A hand lever turns this spindle in a switch drive, and two plate levers on it charge a spring, which past dead centre must be free to throw the spindle up to 180° ahead of the hand. From the front face of the rear plate, bronze bushes lie at -4 to 0 mm (bore 12.17) and 61 to 65 mm (bore 22.17), the plate levers at 33 to 38 and 51 to 56 mm (holes 20.1 mm, 16.1 across flats), and a shutter passes at 71.5 mm. The hand lever has a 22 mm head with a quarter-round dog 5 mm high and a 12 mm pilot reaching 13 mm past its shoulder; it brings 250 N at 360 mm, 90 N m, and clears the cabinet if its counterpart points 250° anticlockwise from the spring arm, seen from the front. Yearly need: 4,000, for greased drives at -25 to 40 °C.

A quarter-round dog on the spindle meets the one on the lever. Two quarters leave half a turn free, so the spring can run 180° ahead without striking the hand. The dog points 250° from the spring arm, as the lever's clearance asks.

The dog also sets the material. At a mean radius of 8.55 mm, 90 N m press with 10.5 kN on 4.9 × 5 mm, or 430 MPa. I therefore turn the spindle from quenched and tempered 42CrMo4 and mill the dog and flats.

The diameters step up from the tail to a collar, so the plate levers go on from behind; only the front bush slips over the 22 mm head from the front. The 16 mm part lets the plate levers' flats pass; they then seat on a 20 mm part with flats 16 mm apart, between a 25 mm collar and a circlip groove. The collar and the tail's shoulder each leave 0.2 mm to their bush.

A 12.2 mm bore, 14 mm deep, takes the pilot and keeps the lever straight. The head ends at 71 mm, 0.5 mm short of the shutter. The 16 mm part stays round from 0.2 to 27.2 mm. Nothing in a switch drive seats on it, so flats near the tail would only add a milling cut on 4,000 spindles a year.

The part in FreeCAD (millimetres):

```python
"""Spindle. One dog on its head meets one on the lever, so the spindle can run 180 degrees ahead of the hand."""

import math

import FreeCAD as App
import Part
from FreeCAD import Vector

UP = Vector(0, 0, 1)


def polar(radius, angle):
    return (radius * math.cos(math.radians(angle)), radius * math.sin(math.radians(angle)))


DOG_H = 5
PILOT_D = 12
PLATE_T = 3
PLATE_GAP = 62
LEVER_T = 5
EARTH_LAYER = 7
CHEEK_LAYERS = (33, 51)
SHUTTER_LAYER = 71.5
SHAFT_D = 20
SHAFT_FLATS = 16
NOSE_D = 12
HUB_D = 16
HEAD_D = 22
SPINDLE_DOG = 250
OUTPUT_BUSH = (HUB_D + 0.06, 18, 20)
BUSH_FLANGE = 1
FRONT_SHOULDER = PLATE_GAP - BUSH_FLANGE - 0.2


def face(points):
    """A flat face through the points."""
    return Part.Face(Part.makePolygon(points + points[:1]))


def turned(start, steps, edge=0.5):
    """A stepped round along z with chamfered ends; each step is (diameter, the z at which it ends)."""
    profile, z = [], start
    for d, end in steps:
        profile += [(d / 2, z), (d / 2, end)]
        z = end
    first, last = profile[0][0], profile[-1][0]
    profile = [(first - edge, start), (first, start + edge), *profile[1:-1], (last, z - edge), (last - edge, z)]
    corners = [(0, start), *profile, (0, z)]
    return face([Vector(r, 0, h) for r, h in corners]).revolve(Vector(0, 0, 0), UP, 360)


def mill_flats(shape, flats, z0, z1):
    above = Part.makeBox(60, 30, z1 - z0, Vector(-30, flats / 2, z0))
    below = Part.makeBox(60, 30, z1 - z0, Vector(-30, -flats / 2 - 30, z0))
    return shape.cut(above).cut(below)


def leave_dog(shape, way, z0, z1):
    """Cuts a round away but for the quarter that points that way."""
    corners = [(0, 0), *[polar(2 * HEAD_D, way + 45 + 90 * k) for k in range(4)]]
    return shape.cut(face([Vector(x, y, z0) for x, y in corners]).extrude(UP * (z1 - z0)))


groove, shoulder, end = CHEEK_LAYERS[0], CHEEK_LAYERS[1] + LEVER_T, SHUTTER_LAYER - 0.5
hub = EARTH_LAYER + OUTPUT_BUSH[2] + 0.2

part = turned(-PLATE_T - 1, [(NOSE_D, 0.2), (HUB_D - 0.03, hub), (SHAFT_D, groove - 1.3), (19, groove), (SHAFT_D, shoulder), (25, FRONT_SHOULDER), (HEAD_D, end)])
part = part.cut(Part.makeCylinder((PILOT_D + 0.2) / 2, 14, Vector(0, 0, end - 14)))
part = mill_flats(part, SHAFT_FLATS, hub, shoulder)
part = leave_dog(part, SPINDLE_DOG, end - DOG_H - 0.5, end)

result = part.removeSplitter()
Part.show(result)
```
